A small solar panel has to be held on its support and must come off again for replacement.

- Panel: 68 x 33, 10 g, with a flat glass-epoxy back.
- Support: a flat plastic ramp 14 wide and 42 long, sloping 15 degrees to the ground. Measured from its lower end, the first 14 mm must stay free, because the ramp flexes there when the panel is pressed.
- The panel's back is to lie 1 mm off the ramp.
- No screws can go through the panel, and no heat may be used near its cells.
- It works outdoors in dry weather and full sun.
- 1,000 a year.

The panel takes neither screws nor heat, so an adhesive layer has to hold it, and it must peel off again. Double-sided foam tape does both, and its 1 mm thickness sets the gap. The foam also evens out a ramp that is not quite flat.

Between the free 14 mm and the ramp's upper end there are 28 mm. I make the pad 27 x 12, so 1 mm stays free at the upper end and along both sides, and no sticky edge hangs over.

The load is small: 0.1 N over 320 mm² is 0.0003 MPa, even with the whole weight pulling on it.

The pad is cut on a steel-rule die. The corners have a 1 mm radius, so they do not start to lift as a sharp corner does.

The model, in OpenSCAD:

```openscad
// Panel tape.

$fn = 96;

TAPE_L = 27;
TAPE_W = 12;
TAPE_T = 1;
TAPE_R = 1;

module rounded_rectangle(l, w, r) {
    offset(r = r)
        square([l - 2 * r, w - 2 * r], center = true);
}

linear_extrude(height = TAPE_T)
    rounded_rectangle(TAPE_L, TAPE_W, TAPE_R);
```
